Operators set an air valve with this part, two fingers at a time, and may force it with 0.6 N·m. It is fixed round a knurled brass insert 12.5 mm in diameter and 6.5 mm long, with an 11.5 mm groove from 4.9 to 5.8 mm; all distances run forward from the insert's rear face. An M3 set screw must be reached from the side at 2.5 mm, and a 15.3 mm disc, 0.46 mm thick, covers the insert's front. Behind the insert a 12 mm spring and a nut 12.8 mm over its corners should be hidden when the valve is shut, but a hexagon that then begins 9.5 mm back must stay free for a spanner. The next knob is 30 mm away, centre to centre; 10,000 are needed each year.

At this volume a mould pays, so the knob is black ABS, injection moulded directly over the insert. Core and cavity shut on the insert's ends. At the knurl 0.6 N·m is only 96 N, and plastic in the groove stops the insert from pulling out.

The grip is 20.5 mm across, leaving 9.5 mm for fingers beside the next knob. It has 80 ribs, 0.3 mm high, with 1° of draft.

The skirt reaches back 9.5 mm, just to the spanner's hexagon. Its bore narrows from 14.5 to about 14.2 mm and clears nut and spring. Under the ribs the skirt wall is an even 2.7 mm, which helps against sink marks.

In front, a recess of 15.5 x 1 mm takes the disc. The 3.2 mm side hole for the set screw is drilled after moulding, in one jig with the insert.

CAD program (FreeCAD, mm):

```python
"""Knob."""

import math
import FreeCAD as App
import Part
from FreeCAD import Vector

KNOB_REAR = -9.5
KNOB_FRONT = 7.5
KNOB_D, RIB_H, RIBS, BAND_L, KNOB_R, DRAFT = 20.5, 0.3, 80, 1.8, 0.6, 1
DISC_SEAT_D = 15.5
DISC_SEAT_DEPTH = 1
SKIRT_BORE, ROOT_R, KEY_HOLE_D = 14.5, 0.5, 3.2
INSERT_D, INSERT_L, INSERT_BORE = 12.5, KNOB_FRONT - DISC_SEAT_DEPTH, 4  # knurled
LOCK_Z, LOCK_D, LOCK_W = 4.9, 11.5, 0.9  # groove that the plastic fills
SCREW_Z = 2.5


def half_section(*outline):
    """Face with a turned outline, given as (diameter, z) corners."""
    points = [Vector(d / 2, 0, z) for d, z in outline]
    return Part.Face(Part.makePolygon(points + points[:1]))


def make_insert_blank():
    return half_section((INSERT_BORE, 0), (INSERT_D, 0), (INSERT_D, LOCK_Z), (LOCK_D, LOCK_Z), (LOCK_D, LOCK_Z + LOCK_W), (INSERT_D, LOCK_Z + LOCK_W),
                        (INSERT_D, INSERT_L), (INSERT_BORE, INSERT_L)).revolve(Vector(0, 0, 0), Vector(0, 0, 1), 360)


def round_top(shape, radius):
    """Shape with its topmost edge filleted."""
    top = max(shape.Edges, key=lambda e: e.CenterOfMass.z)
    return shape.makeFillet(radius, [top])


def make_knob_blank():
    slope, rib_end = math.tan(math.radians(DRAFT)), KNOB_FRONT - BAND_L
    # Ribbed grip
    outlines = []
    for z in (KNOB_REAR, rib_end):
        shrink = 1 - 2 * slope * (z - KNOB_REAR) / KNOB_D
        points = []
        for k in range(2 * RIBS):
            r, angle = shrink * (KNOB_D / 2 - RIB_H * (k % 2)), math.pi * k / RIBS
            points.append(Vector(r * math.cos(angle), r * math.sin(angle), z))
        outlines.append(Part.makePolygon(points + points[:1]))
    grip = Part.makeLoft(outlines, True, True)
    # Smooth front band and the disc's seat
    band_r = KNOB_D / 2 - RIB_H - slope * (rib_end - KNOB_REAR)
    band = Part.makeCone(band_r, band_r - slope * BAND_L, BAND_L, Vector(0, 0, rib_end))
    knob = grip.fuse(round_top(band, KNOB_R))
    seat = Part.makeCone(
        DISC_SEAT_D / 2,
        DISC_SEAT_D / 2 + slope * DISC_SEAT_DEPTH,
        DISC_SEAT_DEPTH,
        Vector(0, 0, KNOB_FRONT - DISC_SEAT_DEPTH),
    )
    # Hollow skirt over the nut
    skirt = Part.makeCone(
        SKIRT_BORE / 2,
        SKIRT_BORE / 2 + slope * KNOB_REAR,
        -KNOB_REAR,
        Vector(0, 0, KNOB_REAR),
    )
    return knob.cut(seat).cut(round_top(skirt, ROOT_R))


# Room of the insert, and the way in for the set screw
bore = Part.makeCylinder(LOCK_D / 2, KNOB_FRONT - KNOB_REAR, Vector(0, 0, KNOB_REAR))
key_hole = Part.makeCylinder(
    KEY_HOLE_D / 2, KNOB_D / 2, Vector(-KNOB_D / 2, 0, SCREW_Z), Vector(1, 0, 0)
)
knob = make_knob_blank().cut(make_insert_blank()).cut(bore).cut(key_hole)

result = knob
Part.show(result)
```
